- What a child's finger moves to turn a toy robot on and off. It works a small slide switch inside the back wall.
- Datum: the top of the switch's body, in mm outwards. The lever is 2 × 1.5 and ends at 4.0; it travels 2 lengthwise and has its own end stops.
- Back wall: from 2.8 to 4.4. Its window is 8.2 long and 6.3 high, centred on the lever's mid-travel.
- Outside the wall is a recess of 11 × 8.5 for the fingertip.
- Inside, the wall is flat over a pad 14 long and 10.4 high, centred on the window.
- The window must stay covered at both ends of travel.
- No fasteners; 200,000 a year.

The wall itself keeps this piece in, so it needs only a flange that can't pass the window. At 11.5 × 7.6 the flange overlaps the 8.2 × 6.3 window by 1.65 at each end in the middle position. After 1 mm of travel 0.65 is left, and the window stays covered. The flange is 1 mm thick and has 0.2 of play behind the wall.

The knob is 5 mm long. With 2 mm of travel it keeps 0.6 from each end of the window, so the switch's own stops take the push and not the wall. It stands 1.2 above the floor of the recess, enough for a fingertip, and three grooves give grip.

Underneath, a pocket 2.4 deep takes the lever. It is 0.04 smaller than the lever each way and stays on during assembly.

ABS moulds this in a simple two-part tool, gated on the hidden flange.

The model, in OpenSCAD:

```openscad
// Switch slider. Its travel is along x, and z points outwards from the flange's underside, which lies 1.6 above the top of the switch's body.
//
// SLIDER_Y and PORT_BOARD_Y are the places of that underside and of the switch's circuit board, outwards from the robot's origin.

$fn = 96;
eps = 0.01;

SLIDER_KNOB = [5, 5.4, 3];
SLIDER_FLANGE = [11.5, 7.6, 1];
SLIDER_Y = 28.4;
PORT_BOARD_Y = 22.3;
SWITCH_BODY = [8.6, 4.4, 4.5];
SWITCH_LEVER = [2, 1.5, 4];

knob_radius = 0.6;
knob_taper = 1;
groove = [0.6, SLIDER_KNOB[1], 0.3];
groove_pitch = 1.5;

// Box centred in x and y, standing on z = 0
module base_box(size) {
    translate([-size[0] / 2, -size[1] / 2, 0])
        cube(size);
}

// Rounded block whose sides lean inwards by knob_taper
module knob() {
    hull()
        for (x = [-1, 1], y = [-1, 1])
            translate([x * (SLIDER_KNOB[0] / 2 - knob_radius), y * (SLIDER_KNOB[1] / 2 - knob_radius), 0])
                cylinder(h = SLIDER_KNOB[2], r1 = knob_radius, r2 = knob_radius - SLIDER_KNOB[2] * tan(knob_taper));
}

module slider() {
    lever_depth = PORT_BOARD_Y + SWITCH_BODY[2] + SWITCH_LEVER[2] - SLIDER_Y;

    difference() {
        union() {
            base_box(SLIDER_FLANGE);
            translate([0, 0, SLIDER_FLANGE[2]])
                knob();
        }

        // Grip grooves
        for (i = [-1:1])
            translate([i * groove_pitch, 0, SLIDER_FLANGE[2] + SLIDER_KNOB[2] - groove[2]])
                base_box([groove[0], groove[1], groove[2] + eps]);

        // Pocket for the switch's lever
        translate([0, 0, -eps])
            base_box([SWITCH_LEVER[0] - 0.04, SWITCH_LEVER[1] - 0.04, lever_depth + eps]);
    }
}

slider();
```
